- Carries three inductive switches that tell a lift where its carriage is.
- Datums: the foot and one long edge of the upright steel plate to which it is fixed.
- That plate offers M6 threads 10 mm in from the edge, at heights of 281, 516 and 751 mm.
- The switches are M12 barrels of 25 g with nuts 18 mm across flats. Their axes lie 15 mm outside the edge, square to the plate, at 168, 218 and 812 mm. Each must be adjustable by 8 mm up and down.
- A cabinet door closes 58 mm outside the edge; a fitter sets the switches through it.
- Load: the switches, a tug on their cables, and the lift's shaking.
- 150 a year, indoors.

All three switches belong on one strip, so that they stay in line and can be fitted beforehand. The strip is 700 mm long and 50 mm wide. It laps 22 mm over the plate and stands out 28 mm, well short of the door.

Each switch sits in an upright slot 12.5 mm wide, clamped between two nuts. The slot's end centres are 16 mm apart, which gives the ±8 mm. The two lower slots still have 21.5 mm of metal between them, and 6.7 mm remains toward the outer edge.

The load is small, so 3 mm sheet is stiff enough. The strip stands out only 28 mm, but its lowest switch sits 113 mm below the nearest screw: a tug of 50 N away from the plate bends it about 1 mm there, and it springs back. Three 6.6 mm holes match the M6 threads. The strip stays flat, and one laser cut makes the outline, slots and holes. Galvanised sheet needs no coating afterwards in a dry cabinet.

The model, in build123d:

```python
"""Switch rail. It lies on the upright plate's back and stands out toward the door; each switch is set in a slot, between two nuts.

Drawn lying: x is the height over the plate's foot, and the plate's edge is at y = -130, with the door toward -y.
"""

import functools
from typing import NamedTuple
from build123d import *

DECK_Z = 250
STROKE = 600
PLATE_T = 20
FACING = 1
FACED_T = PLATE_T - FACING
LIFT_Z = DECK_Z + FACED_T
CARRIAGE_Z = LIFT_Z + 20
FLAG_Z = CARRIAGE_Z + 150
FLAG_H = 40
SWITCH_Y = -145
SWITCH_PLAY = 8
SWITCH_Z = (FLAG_Z - 2, FLAG_Z + FLAG_H + 8, FLAG_Z + FLAG_H + STROKE + 2)  # lower limit, home, upper limit; the limits trip 2 past the stroke, before the buffers
SWITCH_RAIL, SWITCH_RAIL_AT, SWITCH_RAIL_SCREWS = (700, 50, 3), (760, -133), (-120, (550, 785, 1020))
Z = Vector(0, 0, 1)
CLEAR = {3: 3.4, 4: 4.5, 5: 5.5, 6: 6.6, 8: 9, 10: 11, 12: 13.5}


class Bore(NamedTuple):
    """A hole from its mouth inward."""

    at: Vector
    along: Vector
    d: float
    depth: float
    blind: bool = False
    thread: float = 0
    thread_depth: float = 0
    pitch: float = 0
    sink: float = 0
    spot: tuple = ()
    ream: bool = False


def plain(points, along, d, depth, **more):
    return [Bore(Vector(p), along, d, depth, **more) for p in points]


def outline(points):
    """A closed outline; a point with a third number is reached by an arc of that radius, anticlockwise if it is positive."""
    with BuildSketch() as sketch:
        with BuildLine():
            for a, b in zip(points, points[1:] + points[:1]):
                RadiusArc(a[:2], b[:2], -b[2]) if len(b) > 2 else Line(a[:2], b)
        make_face()
    return sketch.sketch


def turned(profile):
    """A piece of revolution about z, from its half section (radius, z)."""
    with BuildPart() as part:
        revolve(Plane.XZ * outline(profile), Axis.Z)
    return part.part


@functools.cache
def hole_form(d, depth, thread, thread_depth, sink, spot):
    mouth = [(thread / 2, -1), (thread / 2, thread_depth)] if thread else [(d / 2, -1)]
    if thread and thread_depth < depth:
        mouth.append((d / 2, thread_depth))
    if sink:
        mouth = [(sink / 2 + 1, -1), (d / 2, (sink - d) / 2)]
    if spot:
        mouth = [(spot[0] / 2, -1), (spot[0] / 2, spot[1]), (d / 2, spot[1])]
    return turned([(0, -1), *mouth, *([(d / 2, depth)] if depth > thread_depth else []), (0, depth)])


def drill(bores):
    """Cuts holes in the piece that is being built."""
    forms = [hole_form(b.d, b.depth, b.thread, b.thread_depth, b.sink, b.spot) for b in bores]
    add([Plane(b.at, z_dir=b.along).location * form for b, form in zip(bores, forms)], mode=Mode.SUBTRACT)


def plate(w, h, t, bores=(), r=3, x=0, y=0):
    """A plate with rounded corners on z = 0."""
    with BuildPart() as part:
        with BuildSketch(), Locations((x, y)):
            RectangleRounded(w, h, r)
        extrude(amount=t)
        if bores:
            drill(bores)
    return part.part


def switch_rail_screws(z):
    y, heights = SWITCH_RAIL_SCREWS
    return [Vector(high - LIFT_Z, y, z) for high in heights]


with BuildPart() as part:
    add(plate(*SWITCH_RAIL, plain(switch_rail_screws(0), Z, CLEAR[6], SWITCH_RAIL[2]), r=5, x=SWITCH_RAIL_AT[0] - LIFT_Z, y=SWITCH_RAIL_AT[1]))
    with BuildSketch(), Locations(*[(z - LIFT_Z, SWITCH_Y) for z in SWITCH_Z]):
        SlotCenterToCenter(2 * SWITCH_PLAY, 12.5)
    extrude(amount=SWITCH_RAIL[2], mode=Mode.SUBTRACT)

result = part.part
```
